This upper hub shell of a six-rotor spraying drone clamps six 35 mm arm tubes, 60° apart and starting 68 mm from the centre, onto a lower shell; 2,000 are needed a year, for outdoor use. From the hub's axis and the arms' plane, the lower shell reaches 150 mm at the arms and 143 mm between them, with 18 mm corners, has 40 mm collars round the tubes out to 158 mm, carries a 1.05 mm lip, 1.35 mm inside its edge and 2.8 mm high, and has M5 threads for each arm at 88 mm on its line and at 128 mm, 27 mm to either side. An electronics plate with holes 138 x 80 mm apart lies on top at 30 mm, a dome is screwed on at 26 mm over the four front and rear arms, a 9 mm lamp socket enters the front at 10 mm, plugs at radius 41 mm must be reached from above, and each rotor lifts up to 140 N at 814 mm.

Skin, tube cradles and screw towers have to be one stiff piece, so the shell is injection moulded in PA6-GF30 with 2.4 mm walls. Ribs cradle each tube at radii of 72 and 128 mm. The outer cradle holds the arm down against 140 N x 742 / 56 = 1.9 kN, so two screws stand right beside the tube there.

The rim stops 0.2 mm above the arms' plane, which lets the screws squeeze the tubes before the shells can meet. A rebate takes the lower shell's lip with 0.25 mm of play on each side. Wells 12.4 mm wide sink the screw heads below the deck.

A hexagonal window, 120 mm across flats, opens the deck over the plugs, and six smaller ones lie between the arms. The holes for dome screws and lamp run across the mould's pull, so they are drilled afterwards.

The model, in CadQuery:

```python
"""Hub frame, the upper shell. The stubs are the arm tubes that it clamps, the tray is the lower shell."""

import math
import cadquery as cq

ARMS = 6
TUBE_D = 35
DRAFT = 1
HUB_FACE, HUB_SIDE, HUB_CORNER = 150, 143, 18  # to the arm faces, to the long sides, corner radius
HUB_WALL = 2.4
HUB_GAP = 0.2  # each shell stops short of the arms' plane, so that the screws squeeze the stubs
HUB_LIP, HUB_LIP_PLAY = (1.05, 3), 0.25  # the tray's lip, which stands in a rebate of the frame: thickness and height
FRAME_STEPS = ((HUB_GAP, 0), (20, 0.4), (30, 1.1))
DECK_Z = FRAME_STEPS[-1][0]
COLLAR_D, COLLAR_END = 40, 158
RIB, RIB_DRAFT = 2.3, 0.5
CHANNEL_HALF, SADDLE_RS = 20, (72, 128)  # ribs beside and over each stub
HUB_BOLT_R = 88
HUB_BOLT_SEAT = 21
CRADLE_Y = 27
CRADLE_SEAT = 4.5
CRADLE_SCREWS = ((SADDLE_RS[1], CRADLE_Y), (SADDLE_RS[1], -CRADLE_Y))
WELL_D = 12.4
WELL_TOWER_D = 17.4
DECK_WINDOW = 60
BAY_WINDOW = ((90, 16), (126, 27))  # radius, half width
PLATE_HOLES = (138, 80)
STATUS_Z, STATUS_SOCKET = 10, 9
DOME_RIM = 20.5
DOME_WALL, DOME_DRAFT, DOME_PLAY = 1.7, 4, 0.2
DOME_SCREW_ARMS, DOME_SCREW_Z = (1, 2, 4, 5), 26  # over the front and rear arms
DOME_PILOT = (1.7, 12.5)
STUB_FROM = 68
CLEAR = {3: 3.4, 4: 4.5, 5: 5.5}


def tan(degrees):
    return math.tan(math.radians(degrees))


def at_arms(solid, arms=range(ARMS)):
    """Copies of a solid on arm 0, turned to the given arms."""
    copies = cq.Workplane("XY")
    for k in arms:
        copies = copies.union(solid.rotate((0, 0, 0), (0, 0, 1), 60 * k))
    return copies


def hub_outline(inset):
    face, side = HUB_FACE - inset, HUB_SIDE - inset
    half = (side - face * math.cos(math.radians(30))) / math.sin(math.radians(30))
    radius, angle = math.hypot(face, half), math.atan2(half, face)
    turns = [math.radians(60 * k) + a for k in range(ARMS) for a in (-angle, angle)]
    points = [(radius * math.cos(t), radius * math.sin(t)) for t in turns]
    return cq.Sketch().polygon(points + points[:1]).vertices().fillet(HUB_CORNER - inset)


def hub_body(steps, wall=0.0):
    """The outside of a hub shell, or with a wall the room in it."""
    (z0, in0), (z1, in1), (z2, in2) = steps
    floor = z2 - wall
    rows = ((z0, in0), (z1, in1), (floor, in1 + (in2 - in1) * (floor - z1) / (z2 - z1)))
    body = cq.Workplane("XY")
    for (start, wide), (end, narrow) in zip(rows, rows[1:]):
        taper = math.degrees(math.atan((narrow - wide) / (end - start)))
        body = body.union(
            cq.Workplane("XY", origin=(0, 0, start))
            .placeSketch(hub_outline(wide + wall))
            .extrude(end - start, taper=taper)
        )
    return body


def hub_collar():
    """The ring round a stub where it leaves the hub."""
    return (
        cq.Workplane("XZ")
        .polyline([
            (HUB_FACE - 4, 0),
            (HUB_FACE - 4, COLLAR_D / 2),
            (COLLAR_END - 1.5, COLLAR_D / 2),
            (COLLAR_END, TUBE_D / 2),
            (COLLAR_END, 0),
        ])
        .close()
        .revolve(360, (0, 0, 0), (1, 0, 0))
    )


def hub_channel(floor, tower):
    """Ribs and screw towers that cradle one stub, from a shell's floor to its rim."""
    way, high = cq.Workplane("XY", origin=(0, 0, floor)), floor - HUB_GAP
    length = HUB_FACE - SADDLE_RS[0]
    middle = SADDLE_RS[0] - RIB / 2 + length / 2
    sides = (
        way.pushPoints([(middle, CHANNEL_HALF), (middle, -CHANNEL_HALF)])
        .rect(length, RIB)
        .extrude(-high, taper=RIB_DRAFT)
    )
    saddles = (
        way.pushPoints([(r, 0) for r in SADDLE_RS])
        .rect(RIB, 2 * CHANNEL_HALF)
        .extrude(-high, taper=RIB_DRAFT)
    )
    x, r = SADDLE_RS[1], tower / 2
    cradle_tower = (
        way.moveTo(x - r, CHANNEL_HALF)
        .lineTo(x + r, CHANNEL_HALF)
        .lineTo(x + r, CRADLE_Y)
        .threePointArc((x, CRADLE_Y + r), (x - r, CRADLE_Y))
        .close()
        .extrude(-high, taper=RIB_DRAFT)
    )
    bolt_tower = way.center(HUB_BOLT_R, 0).circle(r).extrude(-high, taper=RIB_DRAFT)
    return (
        sides.union(saddles)
        .union(cradle_tower)
        .union(cradle_tower.mirror("XZ"))
        .union(bolt_tower)
    )


def rim_band(outer, inner, z, high):
    """A band round the hub between two insets, tapering as it rises."""
    rim = cq.Workplane("XY", origin=(0, 0, z))
    room = rim.placeSketch(hub_outline(inner)).extrude(high, taper=-DRAFT)
    return rim.placeSketch(hub_outline(outer)).extrude(high, taper=DRAFT).cut(room)


def stub_room():
    return cq.Workplane("YZ", origin=(STUB_FROM, 0, 0)).circle(TUBE_D / 2).extrude(COLLAR_END - STUB_FROM)


def hub_screw_seats():
    return [(HUB_BOLT_R, 0, HUB_BOLT_SEAT), *[(x, y, CRADLE_SEAT) for x, y in CRADLE_SCREWS]]


def hub_bolt_wells():
    wells = cq.Workplane("XY")
    for x, y, z in hub_screw_seats():
        high = DECK_Z - z
        well = cq.Solid.makeCone(WELL_D / 2, WELL_D / 2 + high * tan(RIB_DRAFT), high, cq.Vector(x, y, z))
        wells = wells.union(cq.Workplane(obj=well))
    return at_arms(wells)


def hub_screw_holes():
    holes = cq.Workplane("XY")
    for seat in hub_screw_seats():
        holes = holes.union(cq.Workplane("XY", origin=seat).circle(CLEAR[5] / 2).extrude(-10))
    return at_arms(holes)


def dome_screw_plane():
    """On the dome's skirt over arm 0, z pointing out of it."""
    face = HUB_FACE - FRAME_STEPS[1][1] + DOME_PLAY + DOME_WALL - (DOME_SCREW_Z - DOME_RIM) * tan(DOME_DRAFT)
    lean = math.radians(DOME_DRAFT)
    return cq.Plane(origin=(face, 0, DOME_SCREW_Z), xDir=(0, 1, 0), normal=(math.cos(lean), 0, math.sin(lean)))


def status_plane():
    lean = math.atan2(FRAME_STEPS[1][1], FRAME_STEPS[1][0])
    return cq.Plane(
        origin=(0, -HUB_SIDE + FRAME_STEPS[1][1] / 2, STATUS_Z),
        xDir=(1, 0, 0),
        normal=(0, -math.cos(lean), math.sin(lean)),
    )


def deck_windows():
    deck = cq.Workplane("XY", origin=(0, 0, DECK_Z - HUB_WALL))
    middle = (
        deck.polygon(ARMS, 2 * DECK_WINDOW / math.cos(math.pi / ARMS))
        .extrude(HUB_WALL)
        .edges("|Z")
        .fillet(4)
    )
    bay = (
        deck.polyline([*[(r, -half) for r, half in BAY_WINDOW], *BAY_WINDOW[::-1]])
        .close()
        .extrude(HUB_WALL)
        .edges("|Z")
        .fillet(4)
    )
    return middle.union(at_arms(bay)).rotate((0, 0, 0), (0, 0, 1), 30)


def hub_frame_moulding():
    deck = DECK_Z - HUB_WALL
    above = cq.Workplane("XY", origin=(0, 0, HUB_GAP)).box(400, 400, 50, centered=(True, True, False))
    shell = (
        hub_body(FRAME_STEPS)
        .union(at_arms(hub_collar()))
        .intersect(above)
        .cut(hub_body(FRAME_STEPS, HUB_WALL))
    )
    # takes a dome screw
    web = (
        cq.Workplane("XY", origin=(HUB_FACE - 6, 0, deck))
        .rect(10, 4.6)
        .extrude(-(deck - 19), taper=RIB_DRAFT)
    )
    ribs = (
        at_arms(hub_channel(deck, WELL_TOWER_D))
        .union(at_arms(web, DOME_SCREW_ARMS))
        .intersect(hub_body(FRAME_STEPS, HUB_WALL / 2))
    )
    band = rim_band(
        HUB_WALL - HUB_LIP[0] - HUB_LIP_PLAY, HUB_WALL + HUB_LIP_PLAY, HUB_GAP, HUB_LIP[1] + HUB_GAP
    )
    plate_holes = cq.Workplane("XY", origin=(0, 0, DECK_Z - 9)).rarray(*PLATE_HOLES, 2, 2)
    post = cq.Solid.makeCone(3.1, 3.3, 9)
    pilot = cq.Solid.makeCone(1.15, 1.2, 9)
    return (
        shell.union(ribs)
        .cut(hub_bolt_wells())
        .cut(band)
        .cut(at_arms(stub_room()))
        .cut(hub_screw_holes())
        .cut(deck_windows())
        .union(plate_holes.eachpoint(lambda loc: post.moved(loc)))
        .cut(plate_holes.eachpoint(lambda loc: pilot.moved(loc)))
    )


d, deep = DOME_PILOT
dome_pilot = cq.Workplane(dome_screw_plane()).circle(d / 2).extrude(-deep)
status_socket = cq.Workplane(status_plane()).circle(STATUS_SOCKET / 2 + 0.05).extrude(4, both=True)

result = hub_frame_moulding().cut(at_arms(dome_pilot, DOME_SCREW_ARMS)).cut(status_socket)
```
